We need 300 a year of the part on which a wire clamp's greased cam turns, held only from above and put in from below while the clamp is off its machine. Heights count from the plate that later closes the clamp's underside: the cam fills 2 to 14.8 mm and has a 14 H7 bore, and a steel link, 16 mm wide, begins at 15 mm with an M8x1 thread 10 mm long. With a hard pull on its lever the cam presses sideways with 4,000 N at a height of 8.4 mm, and the joint must neither open nor work loose in some 200 clampings a day.

Held at one end only, the pivot must not rock in its thread. It is a shoulder screw: a 13.96 mm journal, 13 mm long, is drawn tight against the link and leaves the cam 0.2 mm of end play.

The side force tips it with 4,000 × 6.6 = 26.4 N·m. Tightened to 20 N·m, the thread pulls with 20 / (0.2 × 0.008) = 12,500 N, which keeps the shoulder shut up to 12,500 × (13.96² + 8²) / (8 × 13.96) = 29,000 N·mm, or 29 N·m. The margin is small, so the torque matters.

Preload alone doesn't keep the pivot from working loose. At a friction of 0.15 the shoulder holds only 12,500 × 0.15 = 1,875 N of the 4,000 N sideways, and the thread must take the rest. So the pivot goes in with removable thread lock.

That preload puts 12,500 / 33.2 = 377 MPa on the 6.5 mm relief behind the thread, hence heat-treated 42CrMo4. Thread, shoulder and journal are turned in one chucking, so they are true to each other.

The 20 mm head carries the cam. It is only 1.6 mm thick, to clear the plate by 0.4 mm, so the 6 mm hexagon socket is broached on into the journal. The pivot is nickel plated.

CAD program (build123d, mm):

```python
"""Cam pivot. A shoulder screw that goes up through the cam into the link, tightened to 20 N m. z = 0 is the head's face."""

import math
from build123d import *

PITCH = {2: 0.4, 3: 0.5, 4: 0.7, 5: 0.8, 6: 1, 8: 1.25}  # ISO metric coarse
FINE = 1  # M8x1
EDGE = 0.3
RELIEF_W, RELIEF_R = 2, 0.5  # behind a male thread
RUN = 0.04  # running clearance, taken off the shaft
TUNNEL_H = 15
CAM_FOOT = 2
PIVOT_D, PIVOT_HEAD_D, PIVOT_HEAD_T = 14, 20, 1.6
PIVOT_KEY, PIVOT_KEY_DEEP, PIVOT_KEY_HOLE = 6, 6, (6.2, 8)  # its hexagon socket, and the broach's pilot hole
STUD = 8
STUD_L = 10
PIVOT_L = TUNNEL_H - CAM_FOOT
DOWN = (Align.CENTER, Align.CENTER, Align.MAX)
WAYS = {"+x": (1, 0, 0), "-x": (-1, 0, 0), "+y": (0, 1, 0), "-y": (0, -1, 0), "+z": (0, 0, 1), "-z": (0, 0, -1)}


def facing(way, x=0, y=0, z=0):
    """A place whose own z points that way."""
    return Location(Plane((x, y, z), x_dir=(0, 1, 0) if way[1] == "x" else (1, 0, 0), z_dir=WAYS[way]))


def outline(plane, points):
    """A polygon on a plane; a third number rounds that corner."""
    with BuildSketch(plane) as sketch:
        Polygon(*[p[:2] for p in points], align=None)
        for u, v, radius in (p for p in points if len(p) == 3):
            fillet(sketch.vertices().sort_by_distance((u, v, 0))[0], radius)
    return sketch.sketch


def turned(points, mode=Mode.ADD):
    """A profile of (diameter, z), revolved about z."""
    revolve(outline(Plane.XZ, [(p[0] / 2, *p[1:]) for p in points]), Axis.Z, mode=mode)


def bore(d, depth):
    Cylinder(d / 2, depth, align=DOWN, mode=Mode.SUBTRACT)


def drilled(d, depth):
    """A blind hole that ends in the drill's point."""
    bore(d, depth)
    with Locations((0, 0, -depth)):
        Cone(0, d / 2, 0.3 * d, align=DOWN, mode=Mode.SUBTRACT)


def hexagon(flats, z, height, mode=Mode.ADD):
    with BuildSketch(Plane.XY.offset(z)) as sketch:
        RegularPolygon(flats / 2, 6, major_radius=False)
    extrude(sketch.sketch, amount=height, mode=mode)


def thread_root(m, pitch=None):
    """The diameter of a male thread's relief, and of its chamfer's tip."""
    return m - 1.5 * (pitch or PITCH[m])


def threaded_end(m, z, length, pitch=None):
    """Profile of a threaded end, from its shoulder at z to the axis: relief, thread, chamfer. A negative length points down."""
    way, root = math.copysign(1, length), thread_root(m, pitch)
    return [(root, z, RELIEF_R), (root, z + RELIEF_W * way, RELIEF_R), (m, z + RELIEF_W * way),
            (m, z + length - (m - root) / 2 * way), (root, z + length), (0, z + length)]


with BuildPart() as pivot:
    turned([(0, -PIVOT_HEAD_T), (PIVOT_HEAD_D - 2 * EDGE, -PIVOT_HEAD_T), (PIVOT_HEAD_D, EDGE - PIVOT_HEAD_T), (PIVOT_HEAD_D, 0),
            (PIVOT_D - RUN, 0), (PIVOT_D - RUN, PIVOT_L), *threaded_end(STUD, PIVOT_L, STUD_L, FINE)])
    with Locations(facing("-z", z=-PIVOT_HEAD_T)):
        drilled(*PIVOT_KEY_HOLE)
    hexagon(PIVOT_KEY, -PIVOT_HEAD_T, PIVOT_KEY_DEEP, Mode.SUBTRACT)

result = pivot.part
```
